- Purpose: fixes the hood's left rear corner to two hinge links.
- Axes: origin at rear pivot C on the face that the rivet shoulders bear on; x forward along the hood, y up, z toward the car's middle.
- Hood: flat underside at y = 18, with M8 studs at x = 106 and 162, z = 24.5. Flange nuts 17.9 mm across. Allow 2 mm of adjustment each way in z.
- Riveted in, with 8 mm tails, 12 mm shoulders and formed ends 10.5 mm across and 2 mm high: pivots C (0, 0) and D (39.7, 4.9), and a stop pin at (21.5, 2.5).
- Limits: the body wall's plane is at z = 6.5, and only the part under the hood may cross it, to z = 51 at most. Shut, the body's bracket lies below y = -26.
- Loads: 330 N upward at the studs. At full opening, 50 N at the hood's nose, 1.1 m ahead of the pin, puts 2.5 kN on the pin and 2.8 kN on D.
- Exposed to rain and salt; 100,000 a year.

The studs stand square to the pivots, so the piece is an angle: an upright web with a flange bent from the front of its upper edge. It is blanked and pressed from 3 mm S355, with a 4 mm inside bend. Against rain and salt, the hinge is phosphated and electrocoated once it is riveted.

Pivots and pin share one recess, 2.5 mm deep. The 2 mm formed ends sink into it, and the web's inner face ends at z = 5.5, 1 mm short of the wall's plane. The recess runs on forward as a stiffening bead.

The neck behind the flange is the weak section: 50 N × 1.06 m / 384 mm³ = 138 MPa. The flange sees about 330 N × 19 mm / 162 mm³ = 39 MPa at its bend.

Both stud slots are 10 × 16 mm, long in z, for 4 mm of adjustment each way. They stay 7 mm from the bend.

One compromise remains: the rivet holes leave only about 5 mm of sheet to the upper edge. The front end has a gauge hole and a short hook.

CAD program (CadQuery, mm):

```python
"""Hood bracket. The origin is at pivot C on the web's inner face, the sheet's front: z = 0 here is z = 5.5 in the brief."""

import math
import cadquery as cq

CD = 40
CD_ANGLE = 7
BRACKET_T = 3
BEND_R = 4  # inside
SLOPE = 35
RECESS_DEPTH = 2.5
TABLE, TABLE_H = 500, 30  # the block that forms are cut from reaches past every outline
TAIL_D = 8
PIN_AT = (21.5, 2.5)
FLANGE_Y, FLANGE_W, FLANGE_FROM = 15, 39.5, 66
WEB_OUTLINE = [(-15.5, 6.5, 4), (-15, -24.5, 16), (161, -22, 20), (164, -2, 20), (165, 5.5, 4), (178, 4, 6.5), (177.5, -7.5, 2),
               (182.5, -7.5, 2.5), (185.5, -1, 10), (185, 8, 20), (187.5, 20, 0), (78, 20, 0), (72, 3.5, 8), (58, 5.5, 20),
               (45, 15, 14), (-3, 8.5, 40)]
FLANGE_OUTLINE = [(-20, -10, 0), (189, -10, 0), (185.5, 20, 30), (177, FLANGE_W, 20), (89.5, FLANGE_W, 27), (77, 0.5, 0),
                  (-20, 0.5, 0)]  # as (x, z, radius)
RECESS_OUTLINE = [(-12, 30, 8), (-12, -16, 14), (145, -16, 7.5), (145, 0, 7.5), (55, 0, 5), (55, 30, 8)]
STUD_X, STUD_PITCH, STUD_Z, SLOT_W, SLOT_L, SLOT_R = 106, 56, 19, 10, 16, 2
HOOD_GAUGE_D, HOOD_GAUGE_AT = 6.5, (156, -7.5)


def polar(length, angle):
    return length * math.cos(math.radians(angle)), length * math.sin(math.radians(angle))


def rounded(plane, corners):
    """A closed line through corners (x, y, radius)."""
    points = [cq.Vector(x, y, 0) for x, y, _ in corners]
    line = cq.Workplane(plane)
    for i, (_, _, r) in enumerate(corners):
        corner = points[i]
        back = (points[i - 1] - corner).normalized()
        ahead = (points[(i + 1) % len(points)] - corner).normalized()
        half = back.getAngle(ahead) / 2
        start = corner + back * (r / math.tan(half))
        end = corner + ahead * (r / math.tan(half))
        middle = corner + (back + ahead).normalized() * (r / math.sin(half) - r)
        line = line.lineTo(start.x, start.y) if i else line.moveTo(start.x, start.y)
        if r:
            line = line.threePointArc((middle.x, middle.y), (end.x, end.y))
    return line.close()


def table(skin):
    """A flat form, before anything is pressed into it."""
    return cq.Workplane(origin=(0, 0, -skin - TABLE_H)).box(TABLE, TABLE, TABLE_H, centered=(True, True, False))


def recess(skin):
    """The hollow with sloping sides, as it lies `skin` under the sheet's front."""
    foot = rounded("XY", RECESS_OUTLINE).val()
    spread = skin * math.tan(math.radians(SLOPE / 2))
    mouth = foot.offset2D(spread)[0] if spread else foot
    floor = foot.offset2D(spread - RECESS_DEPTH / math.tan(math.radians(SLOPE)))[0]
    return cq.Workplane(obj=cq.Solid.makeLoft(
        [mouth.moved(cq.Location((0, 0, -skin))), floor.moved(cq.Location((0, 0, -skin - RECESS_DEPTH)))], True))


def level(z):
    """Selects the recess's edges at height z."""
    return cq.selectors.BoxSelector((-200, -200, z - 0.1), (200, 200, z + 0.1))


def hood_form(skin):
    """All that lies behind the hood bracket's front face or its back face."""
    form = table(skin).cut(recess(skin))
    form = form.edges(level(-skin - RECESS_DEPTH)).fillet(BEND_R + skin)
    form = form.edges(level(-skin)).fillet(BEND_R + BRACKET_T - skin)
    flange = cq.Workplane(origin=(FLANGE_FROM, FLANGE_Y + skin, -skin)).box(
        TABLE / 2 - FLANGE_FROM, TABLE_H, FLANGE_W + 10, centered=False)
    bend = ((FLANGE_FROM + TABLE / 2) / 2, FLANGE_Y + skin, -skin)
    return form.union(flange).edges(cq.selectors.NearestToPointSelector(bend)).fillet(BEND_R + skin)


# slots for the hood's M8 studs and DIN 6923 flange nuts, 17.9 across
square_slot = (
    cq.Workplane("XZ")
    .center(STUD_X, STUD_Z)
    .placeSketch(cq.Sketch().rect(SLOT_W, SLOT_L).vertices().fillet(SLOT_R))
    .extrude(FLANGE_W, both=True)
)
round_slot = (
    cq.Workplane("XZ")
    .center(STUD_X + STUD_PITCH, STUD_Z)
    .slot2D(SLOT_L, SLOT_W, 90)
    .extrude(FLANGE_W, both=True)
)
side = rounded("XZ", FLANGE_OUTLINE).extrude(FLANGE_W, both=True).cut(square_slot).cut(round_slot)

bracket = (
    rounded("XY", WEB_OUTLINE)
    .extrude(2 * FLANGE_W, both=True)
    .intersect(side)
    .intersect(hood_form(0))
    .cut(hood_form(BRACKET_T))
)
bracket = bracket.pushPoints([(0, 0), polar(CD, CD_ANGLE), PIN_AT]).hole(TAIL_D)
bracket = bracket.pushPoints([HOOD_GAUGE_AT]).hole(HOOD_GAUGE_D)

result = bracket
```
